On top of a small indoor charging dock, this part turns the light of sixteen separate lamps into one even glow; 50,000 are needed a year. It lies level with the dock's top, centred on a turntable axis: the flat of that top runs from radius 18.15 to 23.1 mm, a lug on the turntable sweeps out to radius 19.9 mm from 1.65 mm below it, and the lamps stand at 15° steps over ±112.5° on a board 6.6 mm below it. Bridges every 30° over ±120°, clear of the lamps, carry it from below, and it must bear a 10 N fingertip. It drops in from above and is glued into a slot that leaves it 0.04 mm a side.

The light has to blend before it reaches the eye, so I use a deep bar of smoky diffusing PC instead of a thin lens. It is 2.3 mm deep, which leaves 4.3 mm of air above the lamps' board for the beams to spread; lamps 15° apart are 5.8 mm apart at radius 22.

The bar runs from radius 21 to 23 mm. That keeps it on the flat of the top and leaves 1.1 mm to the sweeping lug for the dock's own material. It spans ±122°, so that both ends rest on the last bridges.

Between bridges the span is 11.5 mm. A 10 N finger gives 10 × 11.5 / 4 = 29 N·mm on a section modulus of 1.76 mm³, or 16 MPa, which PC bears easily.

It is injection moulded. The constant section fills and cools evenly, the corners have 0.5 mm radii, and the gate sits on the underside, midway between two bridges. There its vestige hangs in free air; on the outer side it would catch in the slot, which leaves only 0.04 mm.

CAD program (build123d, mm):

```python
"""Light arc. A deep bar of diffusing PC, lit across an air gap.

The turntable's axis is z; z = 0 is the bar's underside, 2.3 mm below the dock's top.
"""

from build123d import *

ARC_IN, ARC_OUT, ARC_HALF = 21, 23, 122
ARC_T = 2.3


def arc_band(inner, outer, start, end, corner=0.0):
    with BuildSketch() as band:
        with BuildLine():
            rims = [CenterArc((0, 0), r, start, end - start) for r in (inner, outer)]
            for t in (0, 1):
                Line(rims[0] @ t, rims[1] @ t)
        make_face()
        if corner:
            fillet(band.vertices(), corner)
    return band.sketch


with BuildPart() as arc:
    extrude(arc_band(ARC_IN, ARC_OUT, -ARC_HALF, ARC_HALF, 0.5), ARC_T)

result = arc.part
```
